Each leg of a survey drone ends on a horizontal skid. This fitting joins them and is among the first parts to feel a bad landing.

- Skid: 20 mm tube, 1 mm wall, passing straight through. It may not be drilled.
- Leg: 20 mm tube, 1 mm wall, square to the skid. It ends 17 mm from the skid's axis and has a 4.1 mm hole, 10 mm from that end, square to both tubes.
- Foam covers start along the skid, 13.5 mm to either side of the leg's axis.
- Landing with drift: 230 N along the leg and 115 N along the skid, which bends the joint with up to 33 N m in the plane of both tubes.
- If something must break, it should be this part and not a tube.
- Wet grass and mud. 200 a year.

The part should fail before the tubes, yet survive the stated landing. PA12 printed from powder suits both aims: it is tough, and a spare needs no tooling.

The collar on the skid is 27 mm long, which fills the gap between the foam covers, and 26 mm across. The leg enters a 20.3 mm bore, 25 mm deep, in a branch 25 mm across. A 1.2 mm slit lies in the plane of both tubes. One M4 bolt in the neck, 13.5 mm from the skid's axis, pinches the undrilled skid. Another, at 27 mm, pins the leg.

The weakest section is at the bottom of the leg's bore, where the nylon ring alone carries the moment. About 31.5 N m on 809 mm³ gives 39 MPa, against some 48 MPa for the material. That margin is thin and needs a load test. The leg itself sees only about 120 MPa of the 500 or so that aluminium such as 7075 bears.

The sum for the nylon holds only while the branch stays round, and alone it would not. The leg presses on the mouth of its bore with at least 1.3 kN (31.5 N m over 25 mm), right where the slit leaves two free edges. Half of that on each edge, 10 mm from the wall at the side, would put roughly 270 MPa into a strip 2.35 mm thick and 25 mm long, far more than the nylon bears. So a stainless hose clamp for 20 to 32 mm, with a band 9 mm wide, holds the mouth shut. It sits in the 10 mm between the boss of the leg's bolt and the end of the branch, 42 mm from the skid's axis, with its screw over the slit, clear of the bolt's head and nut. It is tightened until the branch grips the leg, which happens before the slit closes. The band's middle is 20 mm from the leg's end, so it holds about 1.6 kN, half on each side: some 146 MPa in a band 0.6 mm thick, which stainless steel bears. The load test is done with that clamp on.

The model, in FreeCAD:

```python
"""Skid tee. The skid runs along z and the leg leaves toward -y; their axes cross at the origin."""

import FreeCAD as App
import Part
from FreeCAD import Vector

M4_FREE = 4.5
LEG_D = 20
SKID_D = 20
LEG_START = 17
END_HOLE, PINCH_BACK = 10, 3.5  # from a tube's end to its cross bolt, and back to the tee's pinch bolt
FITTING_WALL = 2.5
FITTING_PLAY = 0.3
TEE_SLIT = 1.2
TEE_GRIP = 25  # leaves 10 beyond the cross bolt's boss, for a 9 mm hose clamp that holds the slit mouth shut
SKID_TEE_LONG = 27
ALONG_BOLT = Vector(1, 0, 0)
ALONG_LEG = Vector(0, -1, 0)


def disc(d, z0, z1, at=Vector(0, 0, 0), along=Vector(0, 0, 1)):
    """A round bar from z0 to z1 along an axis through a point."""
    return Part.makeCylinder(d / 2, z1 - z0, at + along * z0, along)


def tee_grip(branch_d):
    return branch_d + 2 * FITTING_WALL + 2


def tee_bolts(start):
    """The pinch bolt, in the neck between the two tubes, and the cross bolt."""
    return [ALONG_LEG * (start + by) for by in (-PINCH_BACK, END_HOLE)]


through_d = SKID_D
length = SKID_TEE_LONG
branch_d = LEG_D
start = LEG_START

bolts = tee_bolts(start)
grip = tee_grip(branch_d)

barrel = disc(through_d + 2 * FITTING_WALL + 1, -length / 2, length / 2)
barrel = barrel.makeChamfer(0.6, [e for e in barrel.Edges if isinstance(e.Curve, Part.Circle)])
branch = disc(branch_d + 2 * FITTING_WALL, 0, start + TEE_GRIP, along=ALONG_LEG)
bosses = [disc(10, -grip / 2, grip / 2, bolt, ALONG_BOLT) for bolt in bolts]
fitting = barrel.multiFuse([branch] + bosses).removeSplitter()

for bolt in bolts:
    fitting = fitting.cut(disc(M4_FREE, -length, length, bolt, ALONG_BOLT))
fitting = fitting.cut(disc(through_d, -length, length))
fitting = fitting.cut(disc(branch_d + FITTING_PLAY, start, start + TEE_GRIP, along=ALONG_LEG))
slit = Part.makeBox(TEE_SLIT, 2 * length, 2 * length, Vector(-TEE_SLIT / 2, -2 * length, -length))
fitting = fitting.cut(slit)

result = fitting
Part.show(result)
```
